A fitter closes the grid connection box under our inverter with one hand lever, which pulls the box up onto its seat and holds it there. He should need about 30 N at the front; that is an estimate still to be tested.

Datum: the box's middle on the housing's underside, y toward the wall, z up. On both sides alike:
- the lever turns on the box's 6 mm pins at y 0, z -50, beside bosses that end at x ±98.2
- it hooks over fixed 6 mm pins at y 0, z -20, which end at x ±101.5
- an 8 mm stop on the box, at y 17.9, z -35, ends the swing at 30°
- M4 lock screws enter inserts at x ±71.5, z -12, whose faces lie at y -84.2; a steel strip 0.76 mm thick goes between, riveted at x ±81.5, z -13

The box's front is at y -72.5. A wire seal must fit. Outdoors, beside mains terminals; 20,000 a year.

Both sides of the box have to rise together, so the lever is a stirrup: two 3 mm arms joined by a front plate. One hand at the front works both hooks.

Each hook's upper edge is straight, 33 mm from the pivot's axis. As the lever closes, this edge slides over the fixed pin and draws the box up. At the end it stands square to the line between the two pins. The box's pull then passes through the pivot and cannot swing the lever open. A tail on each arm meets the stop at 30°.

The front plate carries the holes for lock screws and rivets and an eye with a 5 mm bore for the seal wire. The eye alone seals nothing: no fixed part has a hole for the wire, and lock screws with plain heads would come out with the seal unbroken. So the one at x -71.5, the nearer to the eye, is an M4 x 12 sealing screw with a 1.5 mm hole through its head. The fitter loops the wire through the eye and over the plate's top edge before he closes the lever, as only 6 mm then stay free between that edge and the housing. Once the screw is in, he passes the wire through its head, draws it tight and joins its ends in the seal, so that the screw can't be turned out. A hollow 4.5 mm deep gives the fingers a hold.

Glass-filled nylon is stiff enough for thin arms, and this grade is flame retardant, which the mains terminals call for. Injection moulding forms hooks, eye and hollow in one shot. The arms spread by 1° toward the rear, so the core between them pulls out.

The part in CadQuery (millimetres):

```python
"""AC lever. A stirrup about the box's pivots; its hooks draw the box up on the fixed pins.

x and y are the brief's; z counts from the pivots' axis, which is the brief's z -50.
"""

import math
import cadquery as cq

SIDES = (-1, 1)


def grid(xs, ys):
    return [(x, y) for y in ys for x in xs]


def row(middle, pitch, count):
    return [middle + pitch * (k - (count - 1) / 2) for k in range(count)]


def turned(x, y, angle):
    c, s = math.cos(math.radians(angle)), math.sin(math.radians(angle))
    return x * c - y * s, x * s + y * c


DRAFT = 1
LEAST_DRAFT = 0.5
SHARP = math.sin(math.radians(15))
ROOT_R = 0.8
CLEAR = {3: 3.4, 4: 4.5, 5: 5.5, 6: 6.6}
AC_BOX_W = 193
PIVOT_D = 6
CATCH_R = 30
CATCH_D = 6
LEVER_X = 101.5
LEVER_T = 3
LEVER_R = 5
LEVER_FRONT = -88
LEVER_ARM = [(LEVER_FRONT, 7), (-40, 6, 4), (-26, -8, 4), (26, -8, 3), (26, 0, 2), (13, 0, 2), (13, 22, 2),
             (8, 28), (8, 32), (13, 35, 1), (13, 40, 2), (-12, 40, 6), (-26, 25, 6), (LEVER_FRONT, 25)]
LEVER_PLATE = [(-92, 24), (92, 24), (85, 44, 3), (-85, 44, 3)]
LEVER_TOP = LEVER_PLATE[2][1]
SCOOP_SECTION = [(0, 10), (4.5, 17, 6), (4.5, 27, 3), (LEVER_T, 30, 3), (LEVER_T, LEVER_TOP), (0, LEVER_TOP)]  # the lever's grip: depth and height
SCOOP_END, SCOOP_DRAFT = [(57, 6), (67, 25, 6), (54, 50)], 10
LEVER_PIP, LEVER_PIPS = (7, 1.5), grid(row(0, 144, 2), [19])
LEVER_SCREWS, LEVER_HOLES = grid(row(0, 143, 2), [38]), grid(row(0, 163, 2), [37])
EYE_AT, EYE, EYE_BORE = (-24, 36.5), (11, 9, 9), 5
RIVET_D = 2.5
SLIDE_PLAY = 0.3


def level(z):
    return cq.Workplane("XY", origin=(0, 0, z))


def across(x):
    return cq.Workplane("YZ", origin=(x, 0, 0))


def upright(y):
    """Sketch x and y are the piece's x and z; it faces the front."""
    return cq.Workplane("XZ", origin=(0, y, 0))


def outline(points):
    """A polygon, anticlockwise, of corners (x, y) or (x, y, radius)."""
    corners = [point[:2] for point in points]
    sketch = cq.Sketch().polygon([*corners, corners[0]])
    for x, y, *radius in points:
        if radius:
            sketch = sketch.vertices(cq.selectors.NearestToPointSelector((x, y, 0))).fillet(radius[0]).reset()
    return sketch


def inside_corners(body):
    """The edges at which the surface turns sharply towards itself."""
    solid = body.solids().val()

    def inside(edge):
        faces = edge.ancestors(solid, "Face").Faces()
        if len(faces) != 2:
            return False
        middle = edge.positionAt(0.5)
        a, b = (face.normalAt(middle) for face in faces)
        return a.cross(b).Length > SHARP and solid.isInside(middle + (a - b) * 0.05)

    return [edge for edge in solid.Edges() if inside(edge)]


def lever_plan(inset):
    """The arms spread by the draft as they leave the front."""
    front = LEVER_FRONT + inset
    near, far = (LEVER_X - inset + y * math.tan(math.radians(DRAFT)) for y in (front, -front))
    return outline([(-near, front, LEVER_R - inset), (near, front, LEVER_R - inset), (far, -front), (-far, -front)])


def lever_scoop(wall):
    """The hollow of the grip, or the swelling that a wall makes behind it."""
    ends = [(side * (x + wall), *rest) for side in SIDES for x, *rest in SCOOP_END[::side]]
    section = [(LEVER_FRONT + wall + depth, *rest) for depth, *rest in SCOOP_SECTION]
    return (
        upright(LEVER_FRONT).placeSketch(outline(ends)).extrude(-3 * LEVER_T, taper=SCOOP_DRAFT)
        .intersect(across(-LEVER_X).placeSketch(outline(section)).extrude(2 * LEVER_X))
    )


back = LEVER_FRONT + LEVER_T
eye = cq.Sketch().push([EYE_AT]).rect(*EYE[:2]).reset().vertices().fillet(2)

lever = (
    level(-2 * CATCH_R).placeSketch(lever_plan(0)).extrude(4 * CATCH_R)
    .cut(level(-2 * CATCH_R).placeSketch(lever_plan(LEVER_T)).extrude(4 * CATCH_R))
    .intersect(across(-AC_BOX_W).placeSketch(outline(LEVER_ARM)).extrude(2 * AC_BOX_W))
    .union(upright(back).placeSketch(outline(LEVER_PLATE)).extrude(LEVER_T))
    .union(lever_scoop(LEVER_T))
    .cut(lever_scoop(0))
    .union(upright(back).placeSketch(eye).extrude(EYE[2], taper=DRAFT))  # eye for a wire seal
    .union(upright(LEVER_FRONT).pushPoints(LEVER_PIPS).circle(LEVER_PIP[0] / 2).extrude(LEVER_PIP[1], taper=20))
    .cut(upright(back).pushPoints(LEVER_PIPS).circle((LEVER_PIP[0] - LEVER_T) / 2).extrude(LEVER_PIP[1], taper=20))
)
lever = lever.newObject(inside_corners(lever)).fillet(ROOT_R)
lever = (
    lever
    .cut(upright(back + LEVER_T).pushPoints([EYE_AT]).circle(EYE_BORE / 2).extrude(LEVER_T + EYE[2], taper=-LEAST_DRAFT))
    .cut(upright(back).pushPoints(LEVER_SCREWS).circle(CLEAR[4] / 2).extrude(LEVER_T))
    .cut(upright(back).pushPoints(LEVER_HOLES).circle((RIVET_D + 0.1) / 2).extrude(LEVER_T))
)

inner, outer = CATCH_R - CATCH_D / 2, CATCH_R + CATCH_D / 2
mouth = turned(inner, 0, 45)
lever = lever.cut(
    across(-AC_BOX_W)
    .circle((PIVOT_D + SLIDE_PLAY) / 2)
    .moveTo(0, outer)
    .threePointArc((-CATCH_D / 2, CATCH_R), (0, inner))
    .threePointArc(turned(inner, 0, 67.5), mouth)
    .lineTo(mouth[0], outer)
    .close()  # the jaw's straight edge is a ramp that ends level
    .extrude(2 * AC_BOX_W)
)

result = lever
```
